The fixed floor under a robot's rotating camera head, and its link to the rubber buffers below. Datum: pan axis, y to the rear, mm.

- Above: a cast base, rim 154 across with a flat 69 ahead of the axis, and four blind M6 threads on a 140 circle at 45°. This joint must be watertight.
- Below: four buffers, 25 across, with M6 studs 18 long, at (±65, ±65). Between them a rubber boot, 140 outside, presses on the underside.
- On the axis: a slip ring, body 22 across, put in from below, with a 44 flange and three M3 screws on a 35 circle.
- A circuit board above, on M3 standoffs at (±42, −20) and (±23, −57).
- A cable bush for a 22 hole at (−42, 10).
- Load: a 12 kg head, its centre of mass about 180 above, with 3 g jolts in any direction.
- Outdoors, IP54; 100 a year.

Every neighbour meets one of two level faces, so a flat disc is enough. It is laser cut from 6061 aluminium, which takes small threads well.

Its diameter of 220 mm covers the buffers, whose outer edges lie 104 mm from the axis. The thickness of 6 mm comes from the screws. The M6 heads must be flush underneath, where the boot presses, and they sink 3.7 mm. The M3 threads get two diameters. Bending is slight: a jolt along a diagonal is the worst, and puts 353 N × 180 / 184 = 345 N on a buffer. On a 22 mm lever that is about 59 MPa over a strip 35 mm wide, less 13.4 mm for the screw's countersink, or a quarter of the yield strength of 6061-T6.

A milled groove, 2 mm wide and 1.15 mm deep, follows the base's rim, flat included. It squeezes a 1.5 mm cord by 23%. It runs just outside the four screws. Water could still creep in past bare heads from below, since the holes lie inside the seal and the heads reach 6.7 mm beyond the boot. Each head is therefore bedded all round in neutral-cure silicone, which doesn't attack aluminium, and wiped flush before the boot goes on. The bed is renewed whenever a screw has been out. Once it has cured, the joint is to be tested by spray.

The slip ring gets a 22.4 mm bore, and the cable its own 22 mm hole, clear of the slip ring's flange. Threads and countersinks are made in a jig. Groove and threads stay masked during powder coating.

CAD program (CadQuery, mm):

```python
"""Head flange."""

import math
import cadquery as cq


def circle_of(d, count, start=0):
    """Points on a bolt circle."""
    return [(d / 2 * math.cos(a), d / 2 * math.sin(a)) for a in (math.radians(start + 360 * k / count) for k in range(count))]


def corners(a, b, x=0, y=0):
    """Four points, a and b to each side of x, y."""
    return [(x + i * a, y + j * b) for j in (-1, 1) for i in (1, -1)]


def mirrored(*points):
    """Each point, and its twin on the other side of x = 0."""
    return [(side * x, y) for x, y in points for side in ((1, -1) if x else (1,))]


SIDES = (1, -1)
CLEAR = {2: 2.4, 3: 3.4, 4: 4.5, 5: 5.5, 6: 6.6, 8: 9, 10: 11}
COUNTERSINK = 2.24  # ISO 10642: the head's diameter over the thread's
O_GROOVE = (2, 1.15)
DISC_D = 220
FLANGE_T = 6
BUFFERS = corners(65, 65)
BASE_D = 154
BASE_FLAT = 69
BASE_SCREWS = circle_of(140, 4, 45)
BASE_SEAL_INSET = 2
SLIP_RING_D = 22
SLIP_RING_SCREWS = circle_of(35, 3, 90)
FLANGE_CABLE_HOLE = (-42, 10, 22)
HEAD_BOARD_Y = -39
HEAD_BOARD_HOLES = mirrored((42, 19), (23, -18))
HEAD_STANDOFFS = [(x, HEAD_BOARD_Y + y) for x, y in HEAD_BOARD_HOLES]


def base_rim(z, inset, depth):
    """A plate under z with the outline of the base's rim, set in from the outside."""
    below_flat = cq.Workplane(origin=(0, inset - BASE_FLAT - BASE_D / 2, z)).box(BASE_D, BASE_D, 4 * depth)
    return (
        cq.Workplane(origin=(0, 0, z))
        .circle(BASE_D / 2 - inset)
        .extrude(-depth)
        .cut(below_flat)
        .faces("<Y")
        .edges("|Z")
        .fillet(12 - inset)
    )


flange = (
    cq.Workplane()
    .circle(DISC_D / 2)
    .extrude(FLANGE_T)
    .faces(">Z")
    .workplane(origin=(0, 0, 0))
    .pushPoints(BUFFERS)
    .hole(CLEAR[6])
    .pushPoints([(0, 0)])
    .hole(SLIP_RING_D + 0.4)
    .pushPoints([FLANGE_CABLE_HOLE[:2]])
    .hole(FLANGE_CABLE_HOLE[2])
    .pushPoints(SLIP_RING_SCREWS + HEAD_STANDOFFS)
    .hole(3)
    .faces("<Z")
    .workplane(origin=(0, 0, 0))
    .pushPoints(BASE_SCREWS)
    .cskHole(CLEAR[6], COUNTERSINK * 6, 90)  # inside the O-ring, so the heads are bedded in sealant
)
outer, inner = [base_rim(FLANGE_T, BASE_SEAL_INSET - s * O_GROOVE[0] / 2, O_GROOVE[1]) for s in SIDES]
flange = flange.cut(outer.cut(inner))  # for the base's O-ring

result = flange
```
